- The screw of a folding corkscrew, for corks 38 to 49 mm long.
- Datum: pivot centre, folded; coil toward −x, handle toward +y.
- Pivot: 3 mm hole, in a slot 2.7 mm wide.
- A leaf spring bears 2.3 mm from the pivot on the +y side, over x −3 to 3. It may lift 0.7 mm. It must hold the worm folded, and again a quarter turn out.
- Folded, the shank rests on a ledge at y 1.5, from x −10 to −13.6.
- A lever covers the shank to x −20: 9.3 mm wide inside, its floor 4 mm below the pivot.
- The handle's belly lies at y 3.5 (x −19), 5.3 (x −29), 6.4 (x −46) and 2.0 (x −72); the handle ends at x −85.
- Loads: screwing torque; 470 N pull in use, and 700 N once without set.
- Wine, washing.
- Make 3,000 a year.

Pull and cam wear call for hard stainless: 420 wire of 3 mm, upset at one end, wound hot and tempered to about 50 HRC. Plain wire winds evenly, so only the last 0.9 turn is tapered to a point afterwards.

The tang is 4.6 mm across its flats. Side and end flats both lie 2.3 mm from the pivot, so the leaf holds the worm folded and a quarter turn out. The 0.8 mm corners lift it by 0.62 mm. Flats 2.64 mm apart pass the screwing torque to the slot's walls. A cove of 1 mm radius avoids a sharp corner where tang meets shank.

The shank is straight for 13.5 mm, then bends into the coil, which starts beyond the lever. There are 4.75 right-hand turns of 10.4 mm pitch, 9.6 mm across at the neck.

The top turn is the weak place. At 470 N its inner skin has about 560 MPa in shear, against a yield near 780. At 700 N it has 830, so the proof pull must be tested.

CAD program (FreeCAD, mm):

```python
"""Worm."""

import math
import FreeCAD as App
import Part
from FreeCAD import Vector

SLOT = 2.7  # in the handle, between its walls
TANG = SLOT - 0.06  # across the worm's ground flats
PIVOT = (2.9, 3, 4.2, 90)
WIRE = 3  # the bender winds only plain wire, so it is one size up to the last turn, and pointed after winding
TURNS, PITCH, COIL_R = 4.75, 10.4, (2.8, 3.3)  # mean radius at the point and at the neck
POINT_X, COIL_DROP = 71.8, 1.6  # from the pin to the point, and to the coil's axis
TAPER, POINT_R = 0.9, 0.15  # turns over which the wire runs out to its point
SHANK, SHANK_FLAT, NECK = 13.5, 15, (3.2, 5)  # straight length, ground length, reach of the neck's two bends
UPSET_D, UPSET, WORM_FLAT, WORM_CORNER = 4.8, 4.65, 2.3, 0.8  # square tang, cut from an upset head
TANG_BACK = 2.25  # from the pin to the back of that head
COVE_AT, COVE_R, COVE_D = 2.65, 1, 2.8  # the round root between tang and shank: from the pin, its radius, and across its bottom


def coil_point(turn):
    """The wire's centre, so many turns back from the point, which lies toward the tail. The coil is right-handed and a little conical."""
    radius = COIL_R[0] + (COIL_R[1] - COIL_R[0]) * turn / TURNS
    return Vector(PITCH * turn - POINT_X, radius * math.cos(math.tau * turn) - COIL_DROP, radius * math.sin(math.tau * turn))


def coil_way(turn):
    return (coil_point(turn - 0.001) - coil_point(turn + 0.001)).normalize()


def wire_radius(turn):
    left = min(turn / TAPER, 1)
    return POINT_R + (WIRE / 2 - POINT_R) * left * (2 - left)


def neck():
    """The S-bend from the shank into the coil."""
    start, end = Vector(-SHANK, 0, 0), coil_point(TURNS)
    curve = Part.BezierCurve()
    curve.setPoles([start, start - Vector(NECK[0], 0, 0), end - coil_way(TURNS) * NECK[1], end])
    return curve.toShape()


bend = neck()
stations = [bend.getParameterByLength(bend.Length * k / 8) for k in range(8)]
sections = [(bend.valueAt(s), bend.tangentAt(s), WIRE / 2) for s in stations]
sections += [(coil_point(k / 12), coil_way(k / 12), wire_radius(k / 12)) for k in range(round(TURNS * 12), -1, -1)]
seam = Vector(0, 1, 0)

# the cam: a flat side for shut, a flat end for square
tang = Part.makeBox(WORM_FLAT + TANG_BACK, 2 * WORM_FLAT, 2 * UPSET_D, Vector(-TANG_BACK, -WORM_FLAT, -UPSET_D))
corners = [
    e for e in tang.Edges
    if e.CenterOfMass.x > WORM_FLAT - 0.01 and abs(e.tangentAt(e.FirstParameter).z) > 0.99
]
tang = tang.makeFillet(WORM_CORNER, corners)
tang = tang.common(Part.makeCylinder(UPSET_D / 2, 2 * UPSET, Vector(-UPSET, 0, 0), Vector(1, 0, 0)))

wires = []
for centre, way, radius in sections:
    seam = (seam - way * seam.dot(way)).normalize()
    circle = Part.makeCircle(radius)
    circle.Placement = App.Placement(centre, App.Rotation(seam, way.cross(seam), way, "ZXY"))
    wires.append(Part.Wire([circle]))
coil = Part.makeLoft(wires, True, False, False, 8)

cove = Part.makeTorus(COVE_D / 2 + COVE_R, COVE_R, Vector(-COVE_AT, 0, 0), Vector(1, 0, 0))
flats = [  # flats that run between the slot's walls
    Part.makeBox(2 * SHANK_FLAT, 2 * UPSET_D, 2, Vector(-SHANK_FLAT, -UPSET_D, side * (TANG / 2 + 1) - 1))
    for side in (1, -1)
]
pin = Part.makeCylinder(PIVOT[1] / 2, 2 * UPSET_D, Vector(0, 0, -UPSET_D))
shank = Part.Face(wires[0]).extrude(Vector(SHANK, 0, 0))
worm = shank.fuse(coil).fuse(tang).cut(cove).cut(flats).cut(pin)

result = worm
Part.show(result)
```
